The rear end of a moving hollow aluminium beam has to be closed against plastic dust and fingers, since a cable and an air hose run inside. The beam is 190 mm wide and 60 mm high with 3 mm corner radii. Its solid corners, 16 mm square, can take M5 threads at ±87 mm from the middle and at 8 and 52 mm above the underside. A cover slides down over the beam's side, so nothing may stand out past the beam's outline. The plate carries no load beyond a knock from a hand or tool, and moves at up to 2 m/s along the beam and 2.5 m/s sideways. We need 300 a year.

With no load to carry, this is a plain lid: 3 mm aluminium 5052-H32, laser-cut and painted. It is stiff enough for a knock and weighs under 0.1 kg (190 x 60 x 3 mm at 2.7 g/cm³).

The outline repeats the beam's 190 x 60 mm with its 3 mm corners, so the plate ends flush all round and the cover passes it. Four 5.5 mm holes lie over the solid corners and take low-headed M5 screws straight into the beam. No flange, seal or bracket is needed.

The plate has no bend and no thread. Everything is cut in one pass on the laser, without a tool.

The part in build123d (millimetres):

```python
"""Kick tail plate."""

from collections import namedtuple
from build123d import *

UP, FRONT, FAR = Vector(0, 0, 1), Vector(1, 0, 0), Vector(0, 1, 0)  # FRONT: along the moving beam, toward the mould; FAR: across it, toward the press
REAR = -FRONT
BOTH = (-1, 1)
CLEAR = {3: 3.4, 4: 4.5, 5: 5.5, 6: 6.6, 8: 9, 10: 11, 12: 13.5, 16: 17.5, 20: 22}
SINK = {4: 8, 5: 10, 6: 11, 8: 15}
BEAM_H = 130
BEAM_AT = Vector(0, 0, 2820)
BEAM_TOP = BEAM_AT.Z + BEAM_H
SEAT_STOCK = 2.5  # milled off a seat or a datum edge; it takes up the bow and twist of a weldment or an extrusion
SEAT_T = 10 - SEAT_STOCK
SEAT_TOP = BEAM_TOP + SEAT_T
Guide = namedtuple("Guide", "wide high waist screw hole head sink total gap block long steel bx by deep")
GUIDE20 = Guide(20, 17.5, 14.6, 5, 6, 9.5, 8.5, 30, 4.6, 44, 77.5, 50.5, 36, 32, 6)
GUIDE25 = Guide(23, 22, 16.6, 6, 7, 11, 9, 40, 5.5, 48, 84, 58, 35, 35, 8)
GUIDE25_LONG = GUIDE25._replace(long=104.6, steel=78.6, bx=50)
CARRIAGE_T = 20
KICK_Y = 4055
CARRIAGE_AT = Vector(0, KICK_Y, SEAT_TOP + GUIDE25_LONG.total)
CARRIAGE_TOP = CARRIAGE_AT.Z + CARRIAGE_T
KICK_W = 190
KICK_H = 60
KICK_BOSS = 16
KICK_REAR = -960
KICK_NOSE = 485
KICK_AT = Vector(KICK_NOSE, KICK_Y, CARRIAGE_TOP + GUIDE20.total)
PROFILE_R = 3  # outer corners of the kick beam and the arm


def frame(point, normal=UP, x=None):
    """A place whose z runs along normal."""
    return Location(Plane(point, x_dir=x or (FAR if abs(normal.X) > 0.9 else FRONT), z_dir=normal))


def corners(middle, u, v):
    return [middle + u * i + v * j for i in BOTH for j in BOTH]


def boss(points, way, d, length, mode=Mode.ADD):
    """Cylinders that run from the points along way."""
    with Locations(*[frame(p, way) for p in points]):
        Cylinder(d / 2, length, align=(Align.CENTER, Align.CENTER, Align.MIN), mode=mode)


def bore(points, way, d, depth, lead_in=0):
    boss(points, way, d, depth, Mode.SUBTRACT)
    if lead_in:
        with Locations(*[frame(p, way) for p in points]):
            Cone(d / 2 + lead_in, d / 2, lead_in, align=(Align.CENTER, Align.CENTER, Align.MIN), mode=Mode.SUBTRACT)


def rounded(plane, w, h, radius, middle=(0, 0)):
    with BuildSketch(plane) as flat:
        with Locations(middle):
            RectangleRounded(w, h, radius)
    return flat.sketch


Screws = namedtuple("Screws", "points way m length grip kind", defaults=["ISO4762"])


def through(screws, origin, thick, start=0):
    """Clearance holes, counterbored where the heads lie below the face."""
    points = [p - origin + screws.way * start for p in screws.points]
    bore(points, screws.way, CLEAR[screws.m], thick)
    if start + thick > screws.grip + 0.1:
        bore([p + screws.way * thick for p in points], -screws.way, SINK[screws.m], start + thick - screws.grip)


KICK_PORTS = corners(Vector(0, 0, KICK_H / 2), FAR * ((KICK_W - KICK_BOSS) / 2), UP * ((KICK_H - KICK_BOSS) / 2))
TAIL_AT, TAIL_T = Vector(KICK_REAR, KICK_Y, KICK_AT.Z), 3
TAIL_SCREWS = Screws([TAIL_AT + p for p in KICK_PORTS], REAR, 5, 12, TAIL_T, "ISO7380")

with BuildPart() as plate:
    extrude(rounded(Plane.YZ, KICK_W, KICK_H, PROFILE_R, (0, KICK_H / 2)), -TAIL_T)
    through(TAIL_SCREWS, TAIL_AT, TAIL_T)

result = plate.part
```
